Job: keep a live terminal off an earthed tube while forming part of an ultra-high-vacuum wall. The datum is the rim of the earthed tube.

That tube and the live cap facing it are both thin sealing alloy with 11.4 mm bores, and each is brazed to this part. The cap's cavity is 3.2 mm deep. A live 6 mm rod passes along the axis. The two rims must stand at least 5 mm apart, and there is room for 15 mm.

The terminal's tip is 18.5 mm beyond the cap's rim and can be pulled sideways with 150 N. The supply is only 6 V, but the outside collects dust and finger marks. Bakes reach 350 °C. Yearly need: 900 pieces.

Alumina insulates, holds vacuum, takes metallising for a braze and ignores 350 °C. At 900 a year a small press tool pays, so the blank is dry-pressed and fired.

Firing scatter is too large for a braze gap. Only the two end lands and their shoulders are ground, the lands to 11.3 mm, leaving 0.05 mm all round in the 11.4 mm bores. Each land is 2 mm long, enough to locate the part and short of the cap's floor.

The middle is 12.7 mm across and 7 mm long. Its shoulders set both rims' positions, and its plain surface wipes clean. The 7 mm bore clears the rod by 0.5 mm.

Bending is worst at the tube's rim: 150 × 25.5 / 121 = 32 MPa, far below what alumina breaks at.

The part in FreeCAD (millimetres):

```python
"""Insulator. stock: what is left for grinding on the lands and their shoulders.

The origin is the middle of the part, on its axis: the rim of the earthed tube (the sleeve) is at z = 3.5, the cap's at -3.5.
"""

import FreeCAD as App
import Part
from FreeCAD import Vector

EDGE = 0.2
LAND_PLAY = 0.1
SLEEVE_BORE = 11.4  # leaves the sleeve and the cap's skirt thin enough to yield to the ceramic
INSULATOR_D, INSULATOR_L = 12.7, 7
INSULATOR_BORE, LAND_D, LAND_L = 7, SLEEVE_BORE - LAND_PLAY, 2  # bore and metallised lands

stock = 0

length = INSULATOR_L + 2 * LAND_L
lands = Part.makeCylinder(LAND_D / 2 + stock, length, Vector(0, 0, -length / 2))
rims = [e for e in lands.Edges if isinstance(e.Curve, Part.Circle)]
lands = lands.makeChamfer(EDGE + stock, rims)

body_l = INSULATOR_L + 2 * stock
body = Part.makeCylinder(INSULATOR_D / 2, body_l, Vector(0, 0, -body_l / 2))
bore = Part.makeCylinder(INSULATOR_BORE / 2, length + 2, Vector(0, 0, -length / 2 - 1))

insulator = lands.fuse(body).removeSplitter().cut(bore)

result = insulator
Part.show(result)
```
